- Outer skin of a laboratory balance's sloping control panel. It covers a black mask and a touch screen, so that the face wipes clean.
- Datum: panel plane, x from mid-width, y up the slope, in mm.
- Screen: 130 x 54, centred at (0, 31.5), level with the mask. The mask is cut to the foil's outline.
- Touch key behind the mask: 11 x 15 at (-77.5, 8).
- Bubble level: 14 across, centred at (86.5, 48.4), sunk about 3 below the panel. Its bubble must be seen clearly.
- Room: the housing's upper step is an arc through (0, 78.5) and (±105, 67.6), standing 0.25 above the mask. The panel's sides run from x = ±107.9 at the bottom to ±106 at the top; its lower edge bows to y = -13.8.
- Touched by fingers, wiped with water and 70% ethanol.
- 4,000 a year.

The face has to be wiped, so the fewer edges the better. I use one sheet with no window: it runs unbroken over mask and screen, and there is no frame round the display to collect dirt.

The material is smoked, hard-coated PET film with a clear adhesive. At 0.25 mm it fills the step and finishes level with the housing, and touch works through it. It is flat, so a steel-rule die cuts it.

The outline is 214 mm wide and 91 mm high, with bowed upper and lower edges. It stays about 1 mm inside the panel's sides and 0.5 mm from the upper step, which leaves room for laying it by hand. The corners have a 1 mm radius, as a sharp corner lifts first.

The only opening is a 14 mm hole over the level, so the bubble is not read through smoked film.

CAD program (OpenSCAD, mm):

```openscad
// Front foil. x and y are the panel's; z = 0 is the foil's back, on the mask, 0.25 below the panel plane.
// SLOPE_AT (the panel's origin) and LEVEL_AT are measured on the balance, from the pan's axis and the bench.

$fn = 96;

SLOPE = 18;
SLOPE_AT = [0, -182, 48.5];
FASCIA_LOW = [107, 1.5, -13];  // corner x, corner y, crown y
FASCIA_HIGH = [105, 67, 78];
FASCIA_R = 1;
FOIL_T = 0.25;  // fills the housing's step above mask and screen
LEVEL_D = 14;
LEVEL_AT = [86.5, -136, 52];

// Arc from [x, y] over [0, crown] to [-x, y]
function crown_arc(x, y, crown) =
    let (
        rise = crown - y,
        r = (x * x + rise * rise) / (2 * rise),
        a = asin(x / abs(r))
    )
    [for (i = [0 : $fn])
        let (t = a * (1 - 2 * i / $fn))
        [abs(r) * sin(t), crown - r + r * cos(t)]];

module fascia_outline() {
    offset(r = FASCIA_R)
        offset(delta = -FASCIA_R)
            polygon(concat(
                crown_arc(-FASCIA_LOW[0], FASCIA_LOW[1], FASCIA_LOW[2]),
                crown_arc(FASCIA_HIGH[0], FASCIA_HIGH[1], FASCIA_HIGH[2])
            ));
}

module fascia_face() {
    difference() {
        fascia_outline();
        translate([LEVEL_AT[0], (LEVEL_AT[1] - SLOPE_AT[1]) / cos(SLOPE)])
            circle(d = LEVEL_D);
    }
}

module foil() {
    linear_extrude(height = FOIL_T)
        fascia_face();
}

foil();
```
